This is the rear wall of the middle part of a crane's box mast. Two pieces, each 2,265 mm high, stand end to end, and we need 80 a year. The mast's side walls meet its inner face, their outer faces 141 mm to each side of the centreline. A joining lug 170 mm wide sits on the outer face at one end. The lower piece also holds a ladder bracket with four M12 screws, 65 mm to each side of the centreline and 65 mm above and below a point 1,840 mm from the foot. The bracket reaches out 940 mm and may carry 2 kN at its end. Mast bending puts 100 kN along the wall.

The ladder bracket sets the thickness, not the mast's bending. Its 2 kN at 940 mm is 1.9 kN·m, which pulls about 7 kN on each upper screw. The screws sit some 70 mm inside the side walls, so the plate bends between them. Counting 150 mm of height as working, 12.7 mm plate sees about 125 N/mm²; 6.35 mm would see four times that and yield.

The same thickness gives the M12 threads a full diameter of depth, so nothing has to be reached inside the closed mast. The 100 kN along the wall makes only 29 N/mm² across the holes.

At 300 mm wide, the plate stands 9 mm proud of each side wall, a ledge for the weld. Both pieces are cut and tapped alike, and the upper one's holes stay empty. That saves a second drawing and any mix-up.

The model, in CadQuery:

```python
"""Middle back plate."""

import cadquery as cq


def grid(us, vs):
    return [(u, v) for u in us for v in vs]


def corners(u, v):
    return grid((u, -u), (v, -v))


T13 = 12.7
T25 = 25.4
CHASSIS_TOP = 435
MAST_W = 300
MAST_Z = (CHASSIS_TOP + 2 * T25, 5420, 9950, 12610)  # foot, splices, top
COURSES = (2, 2, 1)
COURSE_L = [(high - low) / count for low, high, count in zip(MAST_Z, MAST_Z[1:], COURSES)]
DRUM_Z = 3320
HOIST_BOLTS = grid((100, 35, -35, -100), (280, 220, -220, -280))
LADDER_L = 5600
LADDER_Z = 600
STANDOFF_Z = [(1750, 4420), (1060, 4420)]
STANDOFF_BOLTS = corners(65, 65)
PLATFORM_Z = 11600
PLATFORM_BOLTS = grid((100, -100), (-40, -170))


def from_foot(foot, length, holes):
    """Those of the holes (across, above the floor) that lie on a plate, counted from its foot."""
    return [(u, z - foot) for u, z in holes if foot < z < foot + length]


section = 1
course = 0

holes = [(y, DRUM_Z + z) for y, z in HOIST_BOLTS] + [(y, PLATFORM_Z + z) for y, z in PLATFORM_BOLTS]
holes += [(y, LADDER_Z + LADDER_L * k + height + z) for k in range(2) for height in STANDOFF_Z[k] for y, z in STANDOFF_BOLTS]

result = (
    cq.Workplane("XY")
    .box(MAST_W, COURSE_L[section], T13, centered=(True, False, False))
    .faces(">Z")
    .workplane(origin=(0, 0, 0))
    .pushPoints(from_foot(MAST_Z[section] + course * COURSE_L[section], COURSE_L[section], holes))
    .hole(12)
)
```
